Close a toy's gear case from above and hold down what was dropped in. Datum: seam, centre line and upright radar shaft, x toward the tail. The case spans x -88 to 18.8, y ±30.4, with 14 mm arms at x 3 out to y ±46. The 2 mm cross shafts (x -10.6, -23.2) lie 0.05 mm below the seam; four 5 mm bushes (x 3, y ±9.8, ±45) lie 5 mm below. Two 23.8 mm motors, axes 1.05 mm below at y ±16, span x -65.6 to -38.7, with 6.15 mm front bosses and rear terminal blocks 9 mm wide, rising 10 mm above the axes. The gears reach up to 9.3 mm above the seam. The 3 mm radar shaft's 5 mm flange tops out at 1.45 mm; a lift pulls it up with 5.4 N. Dowel holes of 2.1 mm: x -59, 14.6. Screws, 2.9 mm tapping: x -50, 14.3, y ±35. A socket, 12.4 x 7.2 mm, straddles the seam at x -87. Free height 17.4 mm; 50,000 yearly.

The lid is the upper half of many bearings, so it must slide well and keep its size. I mould it in acetal.

The motors set the height. Their tops stand 10.85 mm above the seam and the ceiling is at 11.4 mm; with a 1.8 mm top the lid is 13.2 mm high.

The cross shafts need only flat wall edges above them. The bushes lie deeper, so four tongues, 5 mm wide, reach down to them. Arches close over the motors' front bosses, and a notch 9.5 mm wide at each terminal block stops the motor from turning. Slots above the motors let heat out.

A boss comes down round the radar shaft to 0.4 mm above its flange. When a child lifts the toy by the radar, the flange meets the boss. The hole is 3.6 mm at its narrowest, so the lid never binds the shaft.

Two 2 mm dowels place the lid, and four ears take the screws that hold the whole gearbox down.

CAD program (CadQuery, mm):

```python
"""Gearbox lid, drawn where it stands in the toy.

The seam lies at z = 37.5 (BOX_Z), the radar shaft, here called turret shaft, at x = 86; y = 0 is the centre line.
"""

import math
import cadquery as cq

DRAFT = 1
BOSS_D = 6
CLEAR_D = 3.2
TURRET_X = 86
SPROCKET_X = 89
END_Z = 30
AXLE_D = 3
MODULE = 0.5
MESH_PLAY = 0.05
WORM_PLAY = 0.1
PINION_N = 10
SPUR_N = 40
OUTPUT_N = 50
WORM_WHEEL_N = 28
WORM_D = 7
GEAR_Y, GAP, REACH = 10.8, 17.6, 33.2  # stations count outward from the inner wall, to the outer wall and to the outrigger's end
MOTOR_AT = 5.2
SECOND_X = TURRET_X - (WORM_WHEEL_N * MODULE + WORM_D) / 2 - WORM_PLAY
SECOND_Z = END_Z + math.sqrt(((PINION_N + OUTPUT_N) * MODULE / 2 + MESH_PLAY) ** 2 - (SPROCKET_X - SECOND_X) ** 2)
CROWN_X = SECOND_X - (PINION_N + SPUR_N) * MODULE / 2 - MESH_PLAY
MOTOR_X, MOTOR_Y, MOTOR_Z = CROWN_X - 15.5, GEAR_Y + MOTOR_AT, SECOND_Z
MOTOR_L = 26.9
MOTOR_BOSS_D = 6.15
TERMINAL_BLOCK = (10, 9, 2)
SHAFT_D = 2
SHAFT_PLAY = 0.1
BUSH = (3.1, 5, 7)
BOX_WALL, BOX_FLOOR, BOX_DRAFT = 2, 1.8, 0.6
BOX_XS, OUTRIGGER_W = (-2, 104.8), 14
BOX_Z = SECOND_Z + (SHAFT_D + SHAFT_PLAY) / 2
BOX_TOP_Z = 50.7
EAR_XS = (36, 100.3)
EAR_Y = 35
EAR_W = 9
EAR_T = 2.4
DOWEL_XS, DOWEL_D, DOWEL_L = (27, 100.6), 2, 3
VENT, VENT_XS = (2.4, 14), (26, 31, 36, 41)
SOCKET = (13, 12.4, 7.2)
SHAFT_FLANGE = (5, 1)  # the radar shaft's flange: across, thick
WORM_WHEEL_W = 3
TURRET_FLANGE_Z = SECOND_Z + WORM_WHEEL_W / 2
TURRET_STOP_Z = TURRET_FLANGE_Z + SHAFT_FLANGE[1] + 0.4


def tan(degrees):
    return math.tan(math.radians(degrees))


def both(x, y, z=0):
    """A place and its twin across the centre line."""
    return [(x, -y, z), (x, y, z)]


def spun(*outline):
    """A body of revolution about z from (radius, z) corners."""
    return cq.Workplane("XZ").polyline(outline).close().revolve(360, (0, 0, 0), (0, 1, 0))


def post(d, z0, z1, taper=DRAFT):
    """A round post or core pin that is d across at z0 and narrows toward z1."""
    return spun((0, z0), (d / 2, z0), (d / 2 - abs(z1 - z0) * tan(taper), z1), (0, z1))


def block(length, width, z0, z1, corner=0, taper=DRAFT):
    """A block that has its size at z0 and narrows toward z1."""
    foot = cq.Plane(origin=(0, 0, z0), xDir=(1, 0, 0), normal=(0, 0, math.copysign(1, z1 - z0)))
    outline = cq.Sketch().rect(length, width)
    if corner:
        outline = outline.vertices().fillet(corner).reset()
    return cq.Workplane(foot).placeSketch(outline).extrude(abs(z1 - z0), taper=taper)


def put(shape, *places):
    """A feature repeated at each place."""
    return cq.Workplane("XY").pushPoints(places).eachpoint(lambda loc: shape.val().moved(loc))


EARS = [at for x in EAR_XS for at in both(x, EAR_Y)]
INNER_WALL_Y, OUTER_WALL_Y, END_WALL_Y = (GEAR_Y + station for station in (-BOX_WALL / 2, GAP + BOX_WALL / 2, REACH + BOX_WALL / 2))
MOTOR_BAY = (MOTOR_X - MOTOR_L - 0.15, MOTOR_X + 0.15)
BUSH_SEATS = [*both(SPROCKET_X, INNER_WALL_Y), *both(SPROCKET_X, END_WALL_Y)]
SOCKET_X = BOX_XS[0] + BOX_WALL / 2


def bay(xs, ys, z, corner=0.8):
    """A drafted block from the gearbox's seam to z."""
    body = block(xs[1] - xs[0], abs(ys[1] - ys[0]), BOX_Z, z, corner, taper=BOX_DRAFT)
    return body.translate((sum(xs) / 2, sum(ys) / 2, 0))


def gearbox_body(z):
    """The outside of case or lid: a long box, and the outriggers that carry the outer bushes."""
    half, end = OUTER_WALL_Y + BOX_WALL / 2, END_WALL_Y + BOX_WALL / 2
    outriggers = bay((SPROCKET_X - OUTRIGGER_W / 2, SPROCKET_X + OUTRIGGER_W / 2), (-end, end), z, 2.8)
    return bay(BOX_XS, (-half, half), z, 2.8).union(outriggers)


def gearbox_half(z, floor):
    """Rooms for the wiring, the motors, the worm and the two gear trains; four ears, and two cored posts for the dowels."""
    half, gears, trough = GEAR_Y + GAP, (MOTOR_BAY[1] + BOX_WALL, BOX_XS[1] - BOX_WALL), OUTRIGGER_W / 2 - BOX_WALL
    ears = block(EAR_W, 2 * EAR_Y + EAR_W, BOX_Z, BOX_Z + math.copysign(EAR_T, z - BOX_Z), 3)
    socket = block(BOX_WALL + 2, SOCKET[1] + 0.3, BOX_Z, BOX_Z + math.copysign(SOCKET[2] / 2 + 0.05, z - BOX_Z))
    dowels = [(x, 0) for x in DOWEL_XS]
    shell = (
        gearbox_body(z)
        .union(put(ears, *[(x, 0) for x in EAR_XS]))
        .cut(bay((BOX_XS[0] + BOX_WALL, MOTOR_BAY[0] - BOX_WALL), (-half, half), floor))
        .cut(bay(MOTOR_BAY, (-half, half), floor))
        .cut(bay(gears, (BOX_WALL - GEAR_Y, GEAR_Y - BOX_WALL), floor))
    )
    for side in (-1, 1):
        shell = shell.cut(bay(gears, (side * GEAR_Y, side * half), floor))
        shell = shell.cut(bay((SPROCKET_X - trough, SPROCKET_X + trough), (side * (half - 2), side * (GEAR_Y + REACH)), floor))
    return (
        shell.cut(put(socket, (SOCKET_X, 0)))
        .union(put(post(BOSS_D - 0.4, floor, BOX_Z), *dowels))
        .cut(put(post(CLEAR_D, z, z + math.copysign(3 * CLEAR_D, BOX_Z - z)), *dowels))
    )


ceiling, stop = BOX_TOP_Z - BOX_FLOOR, TURRET_STOP_Z
lid = gearbox_half(BOX_TOP_Z, ceiling)

# tongues hold the bushes down; arches hold the motors, and key their terminal blocks
tongue = block(BUSH[1], BOX_WALL - 0.1, BOX_Z, END_Z + BUSH[1] / 2, taper=BOX_DRAFT)
arches = (
    cq.Workplane("YZ", origin=(MOTOR_BAY[1] - 0.5, 0, 0))
    .pushPoints([(-MOTOR_Y, MOTOR_Z), (MOTOR_Y, MOTOR_Z)])
    .circle((MOTOR_BOSS_D + 0.05) / 2)
    .extrude(BOX_WALL + 1)
)
terminals = block(BOX_WALL + 1, TERMINAL_BLOCK[1] + 0.5, BOX_Z, MOTOR_Z + TERMINAL_BLOCK[0] + 0.05)
vent = block(*VENT, ceiling, BOX_TOP_Z, 1, taper=3)
lid = (
    lid.union(put(tongue, *BUSH_SEATS))
    .cut(arches)
    .cut(put(terminals, *both(MOTOR_BAY[0] - BOX_WALL / 2, MOTOR_Y)))
    .cut(put(vent, *[at for x in VENT_XS for at in both(x, MOTOR_Y)]))
)

# the turret shaft passes this boss with room; its flange meets the boss when the radar is pulled
turret_hole = spun((0, stop), (AXLE_D / 2 + 0.6, stop), (AXLE_D / 2 + 0.3, stop + 0.3), (AXLE_D / 2 + 0.6, BOX_TOP_Z), (0, BOX_TOP_Z))
dowel = spun((0, 0), (DOWEL_D / 2, 0), (DOWEL_D / 2, 0.5 - DOWEL_L), (DOWEL_D / 2 - 0.4, -DOWEL_L), (0, -DOWEL_L))
lid = (
    lid.union(put(post(BOSS_D + 1.4, ceiling, stop), (TURRET_X, 0)))
    .cut(put(turret_hole, (TURRET_X, 0)))
    .union(put(dowel, *[(x, 0, BOX_Z) for x in DOWEL_XS]))
    .cut(put(post(CLEAR_D, BOX_Z, BOX_Z + EAR_T, 0), *EARS))
)

result = lid
```
